Please design the front closure of an infrared sight on a fire water cannon. It holds the window and keeps spray out without blocking the view.

Zero is the sight's rear face, counted forward. The sight's tube is 38 mm outside and 34 inside, with an M38 × 1 thread from 64.5 to its end at 73. The window is a disc 36 mm across and 2 thick, and rests on the tube's end. One sensor sits at 34 mm, 7.5 mm off the axis. It looks through a slit 24 mm long, square to that offset, and needs a fan of at least 30° along the slit.

There is no load beyond the window's weight and the jolts of the turning cannon. The window must be replaceable together with this part, by hand. Nothing stands in front of the sight. 1,000 a year, one on each cannon.

The view sets the opening. A 31 mm bore ending at 78 mm lets the offset sensor see 13.6 mm to each side from 44 mm behind. That is 17° each way, or a fan of about 34°.

The bore's rear edge, at 75, is a ledge 2.6 mm wide in front of the window. The glass lies in a pocket of 36.3 mm, bedded in silicone that holds and seals it, so window and cap are changed as one.

Behind the pocket an undercut of 38.3 mm, 2 mm long, lets the threading tool run out. The M38 × 1 thread engages the tube over 6.7 mm, more than six turns. Left dry, it would let spray creep in past the tube's end, which the silicone round the glass doesn't seal. So the cap is screwed on with a non-setting thread sealant, which still lets it come off by hand.

The outside is 43 mm, which leaves 2.5 mm of wall over the thread and enough to grip by hand. The front edge has a 1.5 mm chamfer. The cap is turned and screwcut from 6061-T6 tube, then painted.

CAD program (build123d, mm):

```python
"""Head cap."""

import math
from build123d import *

TUBE_D = 38
TUBE_END = 73
HEAD_CAP_D, HEAD_CAP_Z, HEAD_CAP_END, HEAD_CAP_BORE, HEAD_CAP_UNDERCUT = 43, 64, 78, 31, (38.3, 71.2, 73.2)
PANE_D, PANE_T = 36, 2
HEAD_CAP_OUTLINE = [
    (HEAD_CAP_D, HEAD_CAP_Z, 0.3), (HEAD_CAP_D, HEAD_CAP_END, 1.5), (HEAD_CAP_BORE, HEAD_CAP_END), (HEAD_CAP_BORE, TUBE_END + PANE_T),
    (PANE_D + 0.3, TUBE_END + PANE_T), (PANE_D + 0.3, HEAD_CAP_UNDERCUT[2]), (TUBE_D, HEAD_CAP_UNDERCUT[2]), (TUBE_D, HEAD_CAP_Z)]


def chamfered(corners):
    """The (diameter, z) corners of an outline, with each chamfer worked in."""
    points = []
    for k, (d, z, *size) in enumerate(corners):
        if not size:
            points.append((d, z))
            continue
        for other in (corners[k - 1], corners[(k + 1) % len(corners)]):
            share = size[0] / math.hypot((other[0] - d) / 2, other[1] - z)
            points.append((d + (other[0] - d) * share, z + (other[1] - z) * share))
    return points


def half_section(corners, rounded=(), radius=0):
    """Half the section of a round piece, in the XZ plane."""
    with BuildSketch(Plane.XZ) as section:
        Polygon(*[(d / 2, z) for d, z in chamfered(corners)], align=None)
        if rounded:
            fillet([v for v in section.vertices() if any(math.dist((2 * v.X, v.Y), p) < 0.01 for p in rounded)], radius)
    return section.sketch


def band(d1, d2, z1, z2):
    """Half the section of a plain ring or groove."""
    return half_section([(d1, z1), (d2, z1), (d2, z2), (d1, z2)])


with BuildPart() as cap:
    revolve(half_section(HEAD_CAP_OUTLINE), Axis.Z)
    revolve(band(TUBE_D - 1, *HEAD_CAP_UNDERCUT), Axis.Z, mode=Mode.SUBTRACT)

result = cap.part
```
